Design the lever by which a servo's rod turns a foam aileron or rudder on a survey drone. One design serves all five places.

- Datum: a point on the surface's skin, 18 mm behind the hinge axis, on the side away from the rod.
- The foam there is up to about 17 mm thick.
- The rod's ball is held by an M2 screw. The screw's axis lies 29 mm from the datum through the foam and 4.5 mm toward the hinge.
- The ball's centre is 4.5 mm to one side of the lever's middle plane.
- The rod pushes and pulls with up to 36 N, along the direction of flight.
- The foam dents easily, so the load must be spread.
- The lever is glued to the foam, in a slot cut through to suit it.
- Outdoors, with constant small movements.
- 2,000 a year.

The foam is the weak partner. At 36 N and 29 mm the rod applies 1.04 N m, so I give the lever a plate of 36 × 21 mm on the far skin. If the plate alone resisted, the foam would see 6 × 1,040 / (36 × 21²) = 0.4 MPa; the blade bearing in its slot lowers that.

The blade is 2.5 mm thick and 16 mm wide where it leaves the plate. Bending there is 1,040 / 107 = 10 MPa, low for polycarbonate, which leaves room for fatigue and for the twist from the ball's offset. It narrows to a 7 mm eye with a 2.2 mm hole for the M2 screw.

Plate and blade come out of one injection mould, parted through the middle of the blade. The 2 mm plate tapers slightly toward both sides so that it releases.

CAD program (FreeCAD, mm):

```python
"""Horn. Origin on its seat; the blade points down through the surface."""

import math

import FreeCAD as App
import Part
from FreeCAD import Vector

HORN_PLATE = (36, 21, 2)
HORN_T = 2.5
HORN_EYE = (4.5, -29)

width, length, thick = HORN_PLATE

# Plate, tapering from the middle to both ends
sections = []
for x in (-width / 2, 0, width / 2):
    inset = abs(x) * math.tan(math.radians(0.55))
    y0, y1 = -length / 2 + inset, length / 2 - inset
    z0, z1 = inset, thick - inset
    sections.append(Part.makePolygon([
        Vector(x, y0, z0), Vector(x, y1, z0), Vector(x, y1, z1),
        Vector(x, y0, z1), Vector(x, y0, z0),
    ]))
plate = Part.makeLoft(sections, True, True)

# Blade: the slanting edge runs into the round end at "meet"
y, z = HORN_EYE
eye = Vector(0, y, z)
corner = Vector(0, -8, -14)
along = Vector(0, y - 3, z - 1.8) - corner
along.normalize()
reach = (eye - corner).dot(along)
off = (eye - corner - along * reach).Length
meet = corner + along * (reach - math.sqrt(3.5**2 - off**2))

sides = Part.makePolygon([
    meet, corner, Vector(0, -8, 0.5), Vector(0, 8, 0.5), Vector(0, 8, z),
])
end = Part.Arc(Vector(0, 8, z), Vector(0, y, z - 3.5), meet).toShape()
profile = Part.Face(Part.Wire(sides.Edges + [end]))
profile.translate(Vector(-HORN_T / 2, 0, 0))
blade = profile.extrude(Vector(HORN_T, 0, 0))
blade = blade.cut(Part.makeCylinder(1.1, HORN_T + 2, Vector(-HORN_T / 2 - 1, y, z), Vector(1, 0, 0)))

result = plate.fuse(blade).removeSplitter()
Part.show(result)
```
